When the air is off, this part must swing two shear blades open and hold their tails against a cam.
- It sits round a fixed spacer 12 mm in diameter. From the side plate, 6.0 mm of depth is free before a moving fork.
- The blades lie from 6.5 to 8.5 mm and from 8.5 to 10.5 mm off that plate.
- Each tail has a 1.5 mm hole. With the blades open, the holes lie 7.5 mm below the pivot, 10.5 mm to the left in the nearer blade and 10.5 mm to the right in the other.
- Closing turns each blade 16° and brings the holes toward each other.
- Friction to overcome: up to 70 N mm a blade, with a clear margin when open.
- Many cycles, in dry air with lint; 1,200 a year.

The holes turn about the pivot, so a torsion spring round the spacer works on both blades at once. It is wound from 1.2 mm spring wire, stress-relieved and blackened; electroplating could make the wire brittle.

Fitted, with the blades open, the coil has a mean diameter of 14.4 mm and 3.4 turns; the model shows it so. It must be made with its legs 50° further apart, which gives a free coil of 15.0 mm mean diameter and 3.25 turns. Wound up 50° at fitting, it gives about 115 N mm with the blades open, well above the 70 N mm of friction. Closing adds 32° and brings it to 190 N mm. The wire then sees 32 × 190/(π × 1.2³) = 1,120 MPa, somewhat more on the inside of the bend.

Closing winds the coil tighter, and its inside shrinks from 13.2 to about 12.8 mm, still clear of the spacer. The turns lie almost touching and end 5.5 mm from the plate, short of the fork. Each leg leaves on a tangent and bends into a hook that passes 0.5 mm beyond its blade.

The model, in CadQuery:

```python
"""Opening spring, drawn as fitted with the blades open, not in its free shape. About the pivot, with the blades' wiping plane on z = 0, 8.5 mm from the side plate behind them (the rear plate), and +z away from that plate. It is wound left-handed, from the rear blade's hook to the front blade's."""

from math import acos, atan2, cos, degrees, hypot, radians, sin
import cadquery as cq

GAP = 17  # depth between the front and rear side plates; the blades meet at its middle
BLADE_T = 2
HOOK = (10.5, -7.5)
WIRE, COIL_D, COIL_PITCH, COIL_TURNS = 1.2, 14.4, 1.25, 3  # mean diameter; whole turns
COIL_PLAY, HOOK_R, HOOK_PROUD = 0.1, 2.5, 0.5  # from the rear plate; bend; beyond the blade


def turned(point, angle):
    """A point of the plane, turned about the origin."""
    x, y = point
    a = radians(angle)
    return x * cos(a) - y * sin(a), x * sin(a) + y * cos(a)


def tangent_from(point, radius):
    """Where a line from the point touches the circle about the origin, anticlockwise of the point."""
    return turned((radius, 0), degrees(atan2(point[1], point[0]) + acos(radius / hypot(*point))))


def bent_leg(start, corner, end):
    """The edges of a leg with a square corner, bent there to the hook's radius."""
    start, corner, end = cq.Vector(*start), cq.Vector(*corner), cq.Vector(*end)
    bend_start = corner + (start - corner).normalized() * HOOK_R
    bend_end = corner + (end - corner).normalized() * HOOK_R
    return [
        cq.Edge.makeLine(start, bend_start),
        cq.Edge.makeTangentArc(bend_start, corner - bend_start, bend_end),
        cq.Edge.makeLine(bend_end, end),
    ]


LEG_ROOT = tangent_from(HOOK, COIL_D / 2)
LEG_LEAN = degrees(atan2(LEG_ROOT[1], LEG_ROOT[0]))
COIL_ANGLE = 360 * COIL_TURNS + 180 - 2 * LEG_LEAN
COIL_FOOT = COIL_PLAY + (WIRE - GAP) / 2
COIL_TOP = COIL_FOOT + COIL_PITCH * COIL_ANGLE / 360
HOOK_TIPS = [(-HOOK[0], HOOK[1], HOOK_PROUD), (*HOOK, BLADE_T + HOOK_PROUD)]

coil = cq.Wire.makeHelix(COIL_PITCH, COIL_TOP - COIL_FOOT, COIL_D / 2, lefthand=True).moved(
    cq.Location((0, 0, COIL_FOOT), (0, 0, 1), 180 - LEG_LEAN)
)
rear_leg = bent_leg(
    HOOK_TIPS[0], (*HOOK_TIPS[0][:2], COIL_FOOT), (-LEG_ROOT[0], LEG_ROOT[1], COIL_FOOT)
)
front_leg = bent_leg((*LEG_ROOT, COIL_TOP), (*HOOK, COIL_TOP), HOOK_TIPS[1])
wire = cq.Wire.assembleEdges([*rear_leg, *coil.Edges(), *front_leg])

spring = (
    cq.Workplane("XY", origin=HOOK_TIPS[0])
    .circle(WIRE / 2)
    .sweep(cq.Workplane(obj=wire), transition="transformed")
)

result = spring
```
